- Upper shell of a toy's two-thumb remote control. Datum: midway between the sticks, on the handset's back; y forward, z up; mm. The handset may be 125 x 95 x 50.
- Lower shell: meets at z 24; 2.2 x 8 screws from below at (±34.6, 15.3) and (±34.6, −32.5), in sockets 5 across and 1.2 deep.
- Sticks: pivots at x ±37.5, z 26.6; drums of radius 10.6, 10 wide; 5.4 knobs. Left rocks along y, right along x; this shell stops both at 22°.
- Switch knob: (0, −6.9), 5.1 wide and 6.4 long, sliding 2 along y.
- Lamps: 3 across, at (6.4, −4.3) and (18.2, −4.3).
- Emitters: 3 across, at x ±6, z 24, facing forward.
- A charge lead with a 4.2 x 4 plug is stowed behind y −16, under a 22.6 wide snap-in hatch.
- Dropped often; 200,000 a year.

The shell takes thumb force and falls, so it is ABS, 1.6 mm thick with 1° draft. I keep every opening in the mould's direction: the emitter holes lie on the seam and are shared with the lower shell, so two plates are enough.

Each stick stands in a 20 mm well whose floor curves round its pivot at 12.2 mm. The floor is 1.3 mm thick and clears the drum by 0.3 mm, so the drum always closes the slot. The slot's ends stop the knob at 22°, which spares the potentiometer.

Four 4.8 mm bosses reach 1.2 mm past the seam into the lower shell's sockets, which align the halves before the screws bite. The lead lies in a compartment 18 x 25 mm with its own floor, so no finger can reach the board through the hatch. Windows in its side walls take the hatch's barbs, and a notch in the rear wall lets a nail lift it. Raised pads and grooves give the palms grip.

The part in CadQuery (millimetres):

```python
"""Handset top."""

import math
import cadquery as cq

DRAFT = 1
SHELL_WALL, SEAM_Z, FACE_Z = 1.6, 24, 38
NOSE = [(7.5, 29), (12, 25), (18, 29.5), (25, 29), (31, 26), (42.5, 21.5)]
FLANK = [NOSE[-1], (51.3, 5.5), (54.5, -12), (46.5, -35), (31, -53)]  # two arcs
HEEL = [FLANK[-1], (17, -53), (15, -45), (7, -46.5)]
PILLOW_Y, FACE_PILLOW = -12, (40, 22)  # radius of the flat and of the roll
SHIELD = [(0, -2.5), (20, 11), (11.7, 24), (7, 28.2)]
SHIELD_TOP, SHIELD_H = [(0, 1.5), (14.5, 11.3), (10, 21.5), (6, 25.5)], 3
CHEVRON = [(0, 3.2), (9.5, 10), (9.5, 14), (7, 15.3), (0, 9.2)]
SPINE = [(0, 2), (10, 4), (11, -12.5), (0, -12.5)]
LAMP_PANEL = [(11, 0.7), (23.5, 0.7), (24.5, -8.5), (11.5, -8.5)]
GRIP_PANEL = [(14, -20), (41, -20), (39.5, -36), (33, -44), (21, -52), (17.8, -52), (16, -44.5), (21, -26.5)]
GRIP_BAND = [(16.5, -21), (40.4, -21), (40, -26), (21.5, -26)]
GRIP_GROOVES = [(34, -32, 10, -3), (31, -40, 9, -10), (25.5, -46.3, 5, -30)]  # x, y, length, angle
SHOULDER_RIBS, SHOULDER_RIB = [(23.2, 23.6), (25.7, 22.4), (28.2, 21.2)], (7, 1.3, 48)  # length, width, angle
CHEEK_PAD = [(12.8, 24.6), (15.6, 26.8), (18.2, 23), (18, 20.6)]
CHEEK_FACET = [(19.7, 12.3), (18.4, 29), (12.2, 24.4)]
WING_CREASE = [(19.6, 10.1), (22.4, 10.1), (22.4, 0.5), (23.2, 0.5), (23.2, 10.9), (19.6, 10.9)]
PALM_BAND, PALM_DEPTH = [(46.5, -8), (52.3, -5), (51.6, -17), (47.6, -29.5), (41, -41), (30.5, -51), (23.5, -51), (33.6, -44.2), (40.1, -36.2), (41.6, -20.6), (45, -17.3), (46.5, -13)], 0.4
SHIELD_RIDGE = (0.42, 0.62)  # shares of the way up the shield's flanks
SHOULDER_PAD, SERRATIONS = [(30.5, 25.6), (41.3, 21.4), (35.5, 21.2)], 5
SCALLOPS, SCALLOP_R, SCALLOP_DEPTH = (0.1, 0.38, 0.66), 7, 0.6  # shares of the lower arc
HEEL_RIBS = [(-6.5, -46.5), (0, -46.5), (6.5, -46.5)]
STICK_X, WELL_D, RING_D, RING_TOP, WELL_WALL = 37.5, 20, 28, 40, 1.3
BARREL_R = 12.2
STICK_SLOT = (8.4, 14)
GIMBAL_PIVOT = 5.5
POWER_AT, POWER_SLOT, LAMPS, LED_D = (0, -6.9), (5.6, 9), [(6.4, -4.3), (18.2, -4.3)], 3
EMITTERS = [(-6, 19), (6, 19)]
HATCH, HATCH_W, LOCKER, LOCKER_W, LOCKER_Z = (-45.2, -13.5), 22.6, (-41.5, -16.5), 18, SEAM_Z + SHELL_WALL
CATCH_Z = 28.6
CATCH_W = 5
NAIL_NOTCH = (10, 2.2, 1.4)  # in the wall under the hatch's rear edge: width, reach, height
CASE_PILOT = 1.7
CASE_BOSS_D = 4.8
CASE_SCREWS = [(34.6, 15.3), (34.6, -32.5)]
CASE_SPIGOT = 1.2
PANEL_Z = 19.5
PANEL_T = 1.6
PANEL_PADS = {"6 V": (-19, 6), "0 V": (19, 6), "charge +": (-6.2, -12.5), "charge -": (-3.8, -12.5)}

PANEL_TOP = PANEL_Z + PANEL_T
PIVOT_Z = PANEL_TOP + GIMBAL_PIVOT
GIMBALS = [cq.Location((-STICK_X, 0, PIVOT_Z)), cq.Location((STICK_X, 0, PIVOT_Z), (0, 0, 1), 90)]  # throttle and steering; each rocks about its own x
LEAD_WAY = (sum(PANEL_PADS[name][0] for name in ("charge +", "charge -")) / 2, LOCKER[1] + SHELL_WALL / 2, LOCKER_Z + 3)


def prism(points, z=30, height=12):
    return cq.Workplane("XY", origin=(0, 0, z)).polyline(points).close().extrude(height)


def mirrored(points):
    return [(-x, y) for x, y in points]


def whole(half):
    """The outline whose right half is given."""
    return half + [point for point in mirrored(half[::-1]) if point[0]]


def both_sides(points):
    return points + mirrored(points)


def post(x, y, z0, z1, d, draft=0.6):
    """A round post that narrows from z0 toward z1; d is its diameter at z1."""
    height = abs(z1 - z0)
    return cq.Solid.makeCone(d / 2 + height * math.tan(math.radians(draft)), d / 2, height, cq.Vector(x, y, z0), cq.Vector(0, 0, z1 - z0))


def block(x, y, z0, z1, length, width, draft=DRAFT):
    """A block that narrows from z0 toward z1; length and width are its sizes at z1."""
    grow = 2 * abs(z1 - z0) * math.tan(math.radians(draft))
    return (
        cq.Workplane("XY", origin=(x, y, z0))
        .rect(length + grow, width + grow)
        .workplane(offset=z1 - z0)
        .rect(length, width)
        .loft(ruled=True)
    )


def handset_plan(inset, z):
    """The outline at that height, so far inside."""
    line = whole(NOSE + FLANK[1:-1] + HEEL)
    half = []
    for before, here, after in zip(line[-1:] + line, line[:len(line) // 2], line[1:]):
        a = (cq.Vector(*here) - cq.Vector(*before)).normalized()
        b = (cq.Vector(*after) - cq.Vector(*here)).normalized()
        corner = cq.Vector(*here) + cq.Vector(a.y + b.y, -a.x - b.x) * (inset / (1 + a.dot(b)))
        half.append((corner.x, corner.y))
    nose, flank, heel = half[:len(NOSE)], half[len(NOSE) - 1:1 - len(HEEL)], half[-len(HEEL):]
    left = mirrored(flank[::-1])
    return (
        cq.Workplane("XY", origin=(0, 0, z))
        .polyline(mirrored(nose[::-1]) + nose)
        .threePointArc(flank[1], flank[2])
        .threePointArc(flank[3], flank[4])
        .polyline(heel + mirrored(heel[::-1]))
        .threePointArc(left[1], left[2])
        .threePointArc(left[3], left[4])
        .wire()
        .val()
    )


def pillow(inset):
    """The swell of the face, so far under its skin."""
    flat, roll = FACE_PILLOW
    return (
        cq.Workplane("XY", origin=(0, PILLOW_Y, 0))
        .circle(flat + roll - inset)
        .extrude(FACE_Z - inset)
        .faces(">Z")
        .edges()
        .fillet(roll - inset)
    )


def shell_body(inset):
    """The shell's form from the seam on."""
    plans = [handset_plan(inset + (z - SEAM_Z) * math.tan(math.radians(DRAFT)), z) for z in (SEAM_Z, RING_TOP)]
    return cq.Workplane(obj=cq.Solid.makeLoft(plans, True)).intersect(pillow(inset))


def relief(prisms, height):
    """Pads of that height on the face."""
    return prisms.intersect(pillow(0).translate((0, 0, height)))


def recess(prisms, depth):
    """Hollows of that depth in the face."""
    return prisms.cut(pillow(0).translate((0, 0, -depth)))


def pair(points):
    return prism(points).union(prism(mirrored(points)))


def bars(rows):
    """Rectangular bars (x, y, length, width, angle) and their mirror images."""
    tools = cq.Workplane("XY")
    for x, y, length, width, angle in rows:
        for side in (1, -1):
            bar = cq.Workplane("XY").box(length, width, 12, centered=(True, True, False))
            tools = tools.union(bar.rotate((0, 0, 0), (0, 0, 1), side * angle).translate((side * x, y, 30)))
    return tools


def shield(inset):
    scale = 1 - inset / 13
    levels = [(SHIELD, 32 - inset), (SHIELD, FACE_Z - inset / 2), (SHIELD_TOP, FACE_Z + SHIELD_H - inset)]
    wires = [
        cq.Wire.makePolygon([cq.Vector(x * scale, 13 + (y - 13) * scale, z) for x, y in whole(points)], close=True)
        for points, z in levels
    ]
    return cq.Workplane(obj=cq.Solid.makeLoft(wires, True))


def shield_ridges():
    """A ridge runs along each of the shield's flanks."""
    low, high = ([(x + (u - x) * share, y + (v - y) * share) for (x, y), (u, v) in zip(SHIELD[:3], SHIELD_TOP)] for share in SHIELD_RIDGE)
    ridges = prism(mirrored(low[:0:-1]) + low + high[::-1] + mirrored(high[1:]), FACE_Z, SHIELD_H)
    return ridges.intersect(shield(0).translate((0, 0, 0.4)))


def well(place, inset):
    """The round well with its barrel floor."""
    x = place.toTuple()[0][0]
    hollow = cq.Workplane(obj=post(x, 0, RING_TOP + 1, PIVOT_Z + 4.6, WELL_D + 2 * inset - 0.1, DRAFT))
    if not inset:
        hollow = hollow.union(cq.Workplane(obj=cq.Solid.makeCone(WELL_D / 2, WELL_D / 2 + 1, 1.2, cq.Vector(x, 0, RING_TOP - 1.2))))
    barrel = cq.Workplane("YZ").circle(BARREL_R - inset).extrude(WELL_D, both=True)
    return hollow.cut(cq.Workplane(obj=barrel.val().moved(place)))


def locker(inset):
    return block(0, sum(LOCKER) / 2, FACE_Z - SHELL_WALL - 3, LOCKER_Z - inset, LOCKER_W + 2 * inset - 0.4, LOCKER[1] - LOCKER[0] + 2 * inset - 0.4)


def hatch_plan(play):
    return whole([(HATCH_W / 2 + play, HATCH[1] + play), (HATCH_W / 2 + play, HATCH[0] - 5)])


def flank_details(shell, end):
    """Finger scallops and the ribs at the heel, from the seam toward that height."""
    arc = cq.Edge.makeThreePointArc(*[cq.Vector(*point) for point in FLANK[2:]])
    scallops = []
    for share in SCALLOPS:
        at, along = arc.positionAt(share), arc.tangentAt(share)
        out = SCALLOP_R - SCALLOP_DEPTH
        scallops.append((at.x - along.y * out, at.y + along.x * out))
    for x, y in both_sides(scallops):
        shell = shell.cut(post(x, y, RING_TOP, SEAM_Z, 2 * SCALLOP_R, DRAFT))
    for x, y in HEEL_RIBS:
        shell = shell.union(block(x, y + 0.2, SEAM_Z, end, 2.6, 1.4))
    for x, _ in EMITTERS:
        shell = shell.cut(cq.Solid.makeCylinder((LED_D + 0.2) / 2, 10, cq.Vector(x, 22, SEAM_Z), cq.Vector(0, 1, 0)))
    return shell


def top_room():
    """The hollow of the upper shell."""
    room = shell_body(SHELL_WALL).union(shield(SHELL_WALL))
    for place in GIMBALS:
        x = place.toTuple()[0][0]
        room = room.union(post(x, 0, 30, RING_TOP - SHELL_WALL, RING_D - 2 * WELL_WALL - 0.6, DRAFT))
        room = room.cut(well(place, WELL_WALL))
    room = (
        room.cut(locker(SHELL_WALL))
        .cut(block(0, sum(LOCKER) / 2 - 1, FACE_Z, FACE_Z - SHELL_WALL - 3, LOCKER_W + 2 * SHELL_WALL, LOCKER[1] - LOCKER[0] + 2 * SHELL_WALL + 2))
        .cut(block(0, sum(HATCH) / 2 - 1, FACE_Z, FACE_Z - 2 * SHELL_WALL, HATCH_W + 2.4, HATCH[1] - HATCH[0] + 3))
        .cut(block(0, HEEL[-1][1] + NAIL_NOTCH[1], FACE_Z, FACE_Z - 2 * SHELL_WALL - NAIL_NOTCH[2] + 0.4, NAIL_NOTCH[0] + 2.4, 3.2))
        .union(block(*LEAD_WAY[:2], SEAM_Z - 2, LEAD_WAY[2] + 1.5, 5, SHELL_WALL + 0.8))
    )
    for x, y in both_sides([((LOCKER_W + SHELL_WALL) / 2, sum(LOCKER) / 2)]):
        room = room.union(block(x, y, SEAM_Z - 2, CATCH_Z, SHELL_WALL + 0.8, CATCH_W + 1))  # windows for the hatch's barbs
    return room


top = (
    shell_body(0)
    .cut(recess(pair(PALM_BAND).union(pair(CHEEK_FACET)), PALM_DEPTH))
    .union(shield(0))
    .union(shield_ridges())
    .union(prism(whole(CHEVRON), FACE_Z + SHIELD_H, 0.6))
    .union(cq.Workplane("XY", origin=(0, 17, FACE_Z + SHIELD_H)).rarray(1, 2.4, 1, 4).rect(3.6, 1.3).extrude(0.6))
)

(x0, y0), (x1, y1), _ = SHOULDER_PAD
serrations = bars([(x0 + (x1 - x0) * k / (SERRATIONS + 1), y0 + (y1 - y0) * k / (SERRATIONS + 1), 2.4, 0.8, 68) for k in range(1, SERRATIONS + 1)])
grooves = bars([(x, y, length, 1.2, angle) for x, y, length, angle in GRIP_GROOVES])
ribs = bars([(*at, *SHOULDER_RIB) for at in SHOULDER_RIBS])
top = (
    top.union(relief(prism(whole(SPINE)).union(prism(LAMP_PANEL)), 0.4))
    .union(relief(pair(WING_CREASE), 0.25))
    .union(relief(pair(GRIP_PANEL).cut(grooves).union(ribs).union(pair(CHEEK_PAD)), 0.7))
    .union(relief(pair(GRIP_BAND).union(pair(SHOULDER_PAD).cut(serrations)), 1.1))
)

for place in GIMBALS:
    x, r = place.toTuple()[0][0], RING_D / 2
    ring = (
        cq.Workplane("XZ", origin=(x, 0, 0))
        .polyline([(0, 30), (r + 0.1, 30), (r - 0.1, FACE_Z + 0.3), (r - 1.6, RING_TOP), (0, RING_TOP)])
        .close()
        .revolve(360, (0, 0), (0, 1))
    )
    slot = cq.Workplane("XY").rect(*STICK_SLOT).extrude(2 * BARREL_R)
    top = top.union(ring).cut(well(place, 0)).cut(cq.Workplane(obj=slot.val().moved(place)))

top = (
    top.cut(top_room())
    .cut(prism(hatch_plan(0.15), FACE_Z - SHELL_WALL, 4))
    .cut(
        cq.Workplane("XY", origin=(0, HEEL[-1][1] + 0.3, FACE_Z - SHELL_WALL))
        .rect(NAIL_NOTCH[0], 2 * NAIL_NOTCH[1])
        .extrude(-NAIL_NOTCH[2])
    )
    .cut(
        cq.Workplane("XY", origin=(0, sum(LOCKER) / 2, FACE_Z))
        .rect(LOCKER_W, LOCKER[1] - LOCKER[0])
        .extrude(-(SHELL_WALL + 3))
    )
    .cut(locker(0))
)

for x, y in both_sides(CASE_SCREWS):
    top = top.union(post(x, y, FACE_Z - 1.3, SEAM_Z - CASE_SPIGOT, CASE_BOSS_D))
for x, y in both_sides(CASE_SCREWS):
    top = top.cut(post(x, y, SEAM_Z - CASE_SPIGOT, FACE_Z - 2.2, CASE_PILOT - 0.2, 0.5))

top = top.cut(
    cq.Workplane("XY", origin=(*POWER_AT, FACE_Z - 2)).rect(*POWER_SLOT).extrude(3).edges("|Z").fillet(1)
).cut(
    cq.Workplane("XY", origin=(0, 0, FACE_Z - 2)).pushPoints(LAMPS).circle(LED_D / 2 + 0.1).extrude(3)
)

result = flank_details(top, 32)
```
